- This part joins a motor's magnet ring to its hollow shaft, and keeps two ball bearings apart.
- Shaft: 25 mm diameter. It is already in place, so this part goes on from the rear.
- Datum: the rear face of the front bearing's inner ring, z = 0. The rear bearing's inner ring starts at z = 22.1. Both inner rings are 28.8 mm across.
- Magnet ring: bore 47 mm, 16 mm long, to lie from z = 3.8 to 19.8 under the stator. It needs a path for its flux.
- Still parts around it: up to z = 2.8 only 33.4 mm of diameter is free. At z = 22.1 a sleeve begins, 37 to 42 mm across. The windings start at 58 mm.
- Torque 3.4 N m at peak, both ways; up to 3,030 rpm.
- The magnets' gap to the stator is 0.5 mm, and their centre may lie up to 0.1 mm off the shaft's axis.
- Yearly need: 4,500.

The magnets need steel behind them, and the shape is round throughout, so the hub is turned from free-cutting steel.

The bore is 25.04 mm. It slides on with 0.02 mm a side and is bonded, so pressing can't score the bearing seats on the shaft. At peak torque the bond sees 3,400 / (2π × 12.5² × 21) = 0.16 MPa, which is little for a retaining compound.

Noses 28.8 mm across touch only the bearings' inner rings, and the length of 22.1 mm spaces them. The front nose also passes the still parts with 2.3 mm a side.

The magnet seat is 46.94 mm across, which leaves a bond line of 0.03 mm. A flange 1.2 mm thick behind it sets the magnets' place along the axis, and stays 1.1 mm clear of the rear sleeve.

The part in build123d (millimetres):

```python
"""Large rotor hub."""

from functools import cache
from build123d import *

LEAD = 0.5
SLIP = 0.02
GLUE = 0.03
SHAFT_STEP = 0.25  # a side, from the rear bearing's seat down to the brake hub's
WEB, SNAP_LAND, SNAP_PLAY = 1.2, 1.2, 0.1  # front bearing: the web under it, the land over its snap ring, its end play
SHIELD_PILOT = 2
SHIELD_T = 3.5
SHIELD_LIP = 1.6
WAVE_GAP = 1.6
MAGNET_FLANGE = 1.2
PLATE_Z = 12
PLATE_T = 2.5
BOARD_POST = 8
READER_H = 3
READ_GAP = 0.5
BACKING_WALL = 2.5
BACKING_GAP = 1


class Module:
    """Sizes of a joint module. Its z is the joint's axis, from output to cap; its x is the axis of the side port."""

    def __init__(self, **sizes):
        vars(self).update(sizes)
        self.mouth = -self.out + self.flange_t + self.gap
        self.shoulder = self.gear_z + self.gear_h
        self.floor = self.shoulder + self.floor_t
        self.boss_top = self.floor + self.boss_h
        self.hub_z = self.boss_top - SNAP_LAND - SNAP_PLAY - self.snap[2]
        self.front_z = self.hub_z - self.bearing[2]
        self.seal_z = self.front_z - WEB - self.seal[2]
        self.boss_foot = self.seal_z - LEAD
        self.web_r = self.bearing[1] / 2 - 1.25
        self.ledge_r = self.gear_r - 16.2
        self.park = self.mouth + self.gap + 3
        self.stack_z = self.boss_top + 1
        self.coil_top = self.stack_z + self.stack + self.coil
        self.sleeve_top = self.coil_top + 1 + SHIELD_PILOT
        self.deck = self.sleeve_top + SHIELD_T
        self.rear_z = self.deck - SHIELD_LIP - WAVE_GAP - self.bearing[2]
        self.plate_z = self.deck + PLATE_Z
        self.plate_top = self.plate_z + PLATE_T
        self.ring_z = self.plate_top + READER_H + READ_GAP
        self.tube_top = self.ring_z + 1
        self.board_z = self.plate_top + BOARD_POST
        self.shaft_r = self.bearing[0] / 2
        self.step_r = self.shaft_r - SHAFT_STEP
        self.tip_r = self.pin_r - self.pin_d / 2 - 0.75
        self.backing = (self.tip_r + BACKING_GAP, self.pin_r + self.collar_d / 2 + BACKING_WALL)
        self.band_r = self.gear_r + 0.75
        self.tube_bearing = (2 * self.tube_r, 2 * self.tube_r + 6, 4)
        self.tie_r = self.stator_r - 0.5


LARGE = Module(
    name="Large", out=65.2, port=70.65, r=58.5, port_r=57.5, wall=3.3, blend=9, rim_z=37.5, rim_slant=21.5,
    cap_z=63, cap_slant=6, cap_r=54, cap_x=2.5, crown=6, cap_lip=4, cap_wall=2.4, cap_screw_r=50, cap_post_r=3, cap_ribs={},
    cap_screws={45: (54.5, 10), 135: (26.5, 30), 225: (26.5, 30), 315: (54.5, 10)},  # angle: top of its post, length
    post_angles=(60, 180, 300),  # pillars of the end shield, the plate and the board
    screw=4, screws=10, screw_len=12, screw_r=50, hex_af=7, hex_h=2.8, washer=(8, 0.8), keyhole=9, twist=12,
    flange_t=4, bright=2.5, gap=4.2, pilot_r=46, pilot_h=2.5, rib_r=3.6, port_in=25,
    gear="25", gear_z=-58, gear_h=34, gear_r=55, gear_screws=12, gear_screw_r=51, gear_screw_len=30, race_r=43,
    spline_r=42.5, spline_h=10, spline_screws=16, spline_screw_r=38.5, spline_screw_len=20, pitch_r=31.5,
    floor_t=6.5, sleeve_t=4, seal=(30, 37, 4), bearing=(25, 37, 7), bearing_no=6805, tube_r=8.5, tube_wall=1.5,
    gear_ring=(90, 1.5), flange_ring=(66, 1.5),  # O-rings inside the gear's two screw circles: bore, cord
    boss_r=24, boss_h=6, snap=(38, 2.3, 1.5), abutment_r=13.5,  # snap ring: groove, width, thickness
    stator_r=42.5, bore_r=28, stack=16, coil=6, magnet_r=23.5, shield_r=52, post_r=47.5, board_r=47, board_post_r=39,
    hub_r=16, clip=(30.3, 1.5), star_r=24, teeth=6, tooth_root=10, pin_r=37, pin_d=6, collar_d=12, disc_r=28, ring_r=20,
    rated=108, peak=150, motor="1.7 N m 540 W", amps=10, bundle=4,  # the motor gives 120 N m lasting, the gear bears 108
    waves=4, clutch_strip=0.8, clutch=400, slip=2.1, preload_strip=0.45, preload=55,  # N, N m at a friction of 0.15
    grams={"flexspline": 170, "output bearing outer": 520, "output bearing inner": 370, "circular spline": 180,
           "wave generator": 230, "stator": 490, "magnet ring": 80})


def section(*points):
    """Half section of a round piece, as (radius, z)."""
    with BuildSketch(Plane.XZ) as sketch:
        with BuildLine():
            Polyline(*points, close=True)
        make_face()
    return sketch.sketch


def inner_ring_r(bearing):
    return (bearing[0] + 0.32 * (bearing[1] - bearing[0])) / 2


@cache
def make_rotor_hub(m):
    """Carries the magnets and spaces the two inner rings. It slides onto the shaft and is bonded: 0.2 MPa of shear at peak torque.

    It is drawn in the joint's frame: the brief's z = 0 is hub_z here, at -14.3, and z points to the rear in both.
    """
    bore, nose, seat, top = m.shaft_r + SLIP, round(inner_ring_r(m.bearing) - 0.05, 1), m.magnet_r - GLUE, m.stack_z + m.stack
    with BuildPart() as hub:
        revolve(section((bore + 0.3, m.hub_z), (nose, m.hub_z), (nose, m.stack_z), (seat - LEAD, m.stack_z),
                        (seat, m.stack_z + LEAD), (seat, top), (m.magnet_r + 1, top), (m.magnet_r + 1, top + MAGNET_FLANGE),
                        (nose, top + MAGNET_FLANGE), (nose, m.rear_z), (bore + 0.3, m.rear_z), (bore, m.rear_z - LEAD),
                        (bore, m.hub_z + LEAD)), Axis.Z)
    return hub.part


result = make_rotor_hub(LARGE)
```
